- Carries a tabletop lift, its conveyor and electrics in a dry classroom; one a year.
- Datum: top face under the tower's centre; x along the conveyor, y rearward, mm.
- M4x20 screws from below, 9 mm washers: tower (±113, ±60) and conveyor (152/484, ±41), into 4 mm of metal; buffers (90, −60), (−90, 60).
- 10 mm dowels stand at (101±41, −125±25).
- 2.9 mm screws from above: (109±39, −110±30), (−100±42, −127±22), (−96±19.5, −93), (250, ±32), (345/415, −5±23), (190, 64±23), (−62±32, 84), (528, −136±12), (499, −128).
- 2.9 mm screws from below: (388±9, −142).
- Connector box: 3.5 mm screws (196±29, −119±33), cable up through its centre.
- Feet 22x42x15: (190±336, −20±116), held by 3.5 mm countersunk screws from above.
- A shove on the tower lifts one tower screw with 420 N.
- Bench strip: 800x320.

One flat board has to place about fifty fixings, so I rout it from 15 mm plywood: the router cuts the outline and every hole from the top in one setting. It measures 700 x 280 mm, centred at (190, −20), which leaves 3 mm outside the feet.

The M4x20 screws decide the thickness: 0.8 mm of washer, 15 of board and 4 of metal take up 19.8 mm. Holes under the tower and conveyor are 5.5 mm, so welded and folded feet can be a little out. Small screws from above get 2.2 mm pilots and the connector box 2.5 mm; those from below pass through 4 mm holes. The dowel holes are 10.1 mm wide and stop at 10 mm, leaving 5 mm of wood under the glue. The foot screws are countersunk to 7.2 mm.

At 420 N a 9 mm washer presses the wood at about 10 MPa, so a hard shove may dent the underside. I accept that. Varnish keeps the board clean.

The part in build123d (millimetres):

```python
"""Baseboard."""

from build123d import *

BOARD_L, BOARD_W, BOARD_T = 700, 280, 15
BOARD_X, BOARD_Y = 190, -20
FOOT_W = 22
FOOT_L = 42
FOOT_INSET = 3
FOOT_SINK = 7.2
CLEAR = {2: 2.4, 3: 3.4, 4: 4.5, 5: 5.5}  # ISO 273 medium
PILOT = 2.2
WOOD_PILOT = 2.5
BOLT_HOLE = 5.5
CABLE_HOLE = 10
TOWER_W = 200
TOWER_D = 140
LEG = 20
HALF_W, HALF_D = TOWER_W / 2, TOWER_D / 2
TAB_HOLE = 13
BUFFER_X = 90
BUFFER_Y = 60
SHEET_T = 1
CONVEYOR_LEGS = (152, 484)
FOOT_NUT_Y = 41
BUTTON_AT = (-100, -127)
BUTTON_HOLES = [(x, y) for x in (-42, 42) for y in (-22, 22)]
LAMP_AT = (-96, -89)
LAMP_HOLES = [(-19.5, -4), (19.5, -4)]
RELAY_AT = (109, -110)
RELAY_HOLES = [(x, y) for x in (-39, 39) for y in (-30, 30)]
COVER_AT = (101, -125)
COVER_HOLES = [(x, y) for x in (-41, 41) for y in (-25, 25)]
DOWEL_HOLE = 10.1
DOWEL_IN = 10
BOX_AT = (196, -119)
BOX_SCREWS = [(x, y) for x in (-29, 29) for y in (-33, 33)]
PANEL_X = 388
PANEL_Y = -152
CLEAT_SIZE, CLEAT_SCREW_X = (60, 20, 32), 9
DUCT_W = 20
DUCT_FRONT_Y = -102
CLIP_X = 499
STRIP_AT, STRIP_WAYS, BLOCK_AT, BLOCK_WAYS = (-62, 84), 10, (528, -136), 5
CONVERTER_AT, CONVERTER_PITCH, REGULATORS_AT, REGULATOR_PITCH = (250, 0), 64, ((345, -5), (415, -5), (190, 64)), 46  # deck, conveyor, hoist
ON_FLOOR = (Align.CENTER, Align.CENTER, Align.MIN)
UNDER = (Align.CENTER, Align.CENTER, Align.MAX)
SIDES = (-1, 1)


def about(centre, offsets):
    return [(centre[0] + x, centre[1] + y) for x, y in offsets]


FEET = about((BOARD_X, BOARD_Y), [(i * ((BOARD_L - FOOT_W) / 2 - FOOT_INSET), j * ((BOARD_W - FOOT_L) / 2 - FOOT_INSET)) for i in SIDES for j in SIDES])
TOWER_BOLTS = [(i * (HALF_W + TAB_HOLE), j * (HALF_D - LEG / 2)) for i in SIDES for j in SIDES]
CONVEYOR_BOLTS = [(x, j * FOOT_NUT_Y) for j in SIDES for x in CONVEYOR_LEGS]
BUFFERS = [(BUFFER_X, -BUFFER_Y), (-BUFFER_X, BUFFER_Y)]
PILLARS = about(BUTTON_AT, BUTTON_HOLES) + about(LAMP_AT, LAMP_HOLES)
CLEAT_AT = (PANEL_X, PANEL_Y + CLEAT_SIZE[1] / 2)
CLEAT_SCREWS = [(i * CLEAT_SCREW_X, 0) for i in SIDES]
UNDER_SCREWS, LID_SCREWS = about(CLEAT_AT, CLEAT_SCREWS), about(BOX_AT, BOX_SCREWS)
MODULE_SCREWS = about(CONVERTER_AT, [(0, j * CONVERTER_PITCH / 2) for j in SIDES]) + [(x, y + j * REGULATOR_PITCH / 2) for x, y in REGULATORS_AT for j in SIDES]
STRIP_SCREWS = about(STRIP_AT, [(i * (4 * STRIP_WAYS - 8), 0) for i in SIDES]) + about(BLOCK_AT, [(0, j * (4 * BLOCK_WAYS - 8)) for j in SIDES])
CLIP_Y = DUCT_FRONT_Y - DUCT_W / 2 - 2 * SHEET_T
CLIP_SCREW = (CLIP_X, CLIP_Y - 14)
BOARD_HOLES = {  # through holes of the baseboard by diameter
    PILOT: about(RELAY_AT, RELAY_HOLES) + MODULE_SCREWS + STRIP_SCREWS + PILLARS + [CLIP_SCREW],
    WOOD_PILOT: LID_SCREWS,
    4: FEET + UNDER_SCREWS,
    CLEAR[4]: BUFFERS,
    BOLT_HOLE: TOWER_BOLTS + CONVEYOR_BOLTS,
    CABLE_HOLE: [BOX_AT],
}


def drill(points, d, plane=Plane.XY, depth=None):
    """Holes from a plane into the part in hand: through, or blind with a 118 degree point."""
    with Locations(plane), Locations(*points):
        if depth is None:
            Cylinder(d / 2, 400, mode=Mode.SUBTRACT)
        else:
            Cylinder(d / 2, depth, align=UNDER, mode=Mode.SUBTRACT)
            with Locations((0, 0, -depth)):
                Cone(0, d / 2, 0.3 * d, align=UNDER, mode=Mode.SUBTRACT)


def boss(points, d, z0, z1, mode=Mode.ADD):
    with Locations(*[(x, y, z0) for x, y in points]):
        Cylinder(d / 2, z1 - z0, align=ON_FLOOR, mode=mode)


CUT = Mode.SUBTRACT

with BuildPart() as p:
    with Locations((BOARD_X, BOARD_Y)):
        Box(BOARD_L, BOARD_W, BOARD_T, align=UNDER)
    fillet(p.edges().filter_by(Axis.Z), 2)
    for d, points in BOARD_HOLES.items():
        drill(points, d)
    with Locations(*FEET):
        Cone(0, FOOT_SINK / 2, FOOT_SINK / 2, align=UNDER, mode=CUT)
    boss(about(COVER_AT, COVER_HOLES), DOWEL_HOLE, -DOWEL_IN, 0, CUT)

result = p.part
```
